Large side covers on a robot must come off by hand once two screws are out, and show no fixings higher up. Each cover is held by several of these parts, which sit on its flat inner face and hold on to a horizontal frame rail. The rail is a 25 × 25 mm steel tube with 3 mm corner radii. Its outer face must end up 9.5 mm from the cover's inner face, and 18 mm is free behind it. The cover is pushed straight on and pulled straight off, perhaps a hundred times in its life. Indoor use; 2,400 a year.

At 2,400 a year a small mould pays, and PC-ABS is tough enough for repeated snapping. The section is constant along 36 mm, apart from half a degree of draft each way from a parting line in the middle, so the mould needs no slides.

Two arms, 3.5 mm thick, reach over and under the tube with 0.1 mm of room. Each ends in a barb that stands 0.8 mm in over the tube's rounded rear corner. Bent by 0.8 mm over about 30 mm, an arm is strained by 3 × 3.5 × 0.8 / (2 × 30²) = 0.5%, low enough for many cycles. The lead-in slopes at about 28°. The barb's holding face slopes at about 48°, so a firm pull frees it without a tool.

Two ribs, 6 mm long, stand between the 3.5 mm back and the rail and set the 9.5 mm distance. The back is 40 mm high, which gives the adhesive about 1,400 mm².

The part in build123d (millimetres):

```python
"""Shell clip. Bonded in a side shell; it snaps over a rail. x runs outward from the rail's middle."""

from build123d import *

HALF = 267
WALL = 3
TUBE = 25
POST_X = 242
CLIP_L = 36
CLIP_T = 3.5
CLIP_BARB = 0.8

reach, rail = HALF - WALL - POST_X, TUBE / 2
jaw, root = rail + 0.1, reach - CLIP_T
with BuildPart() as clip_on:
    with BuildSketch():
        Polygon((reach, 0), (reach, 20), (root, 20), (root, jaw + CLIP_T), (-rail - 3.5, jaw + CLIP_T), (-rail - 3.5, jaw + 1), (-rail, rail - CLIP_BARB), (0.7 - rail, rail - CLIP_BARB),
                (1.5 - rail, jaw), (root, jaw), (root, 8), (rail, 8), (rail, 5.5), (root, 5.5), (root, 0), align=None)
        mirror(about=Plane.XZ)
    extrude(amount=CLIP_L / 2, taper=0.5)
    mirror(about=Plane.XY)

result = clip_on.part
```
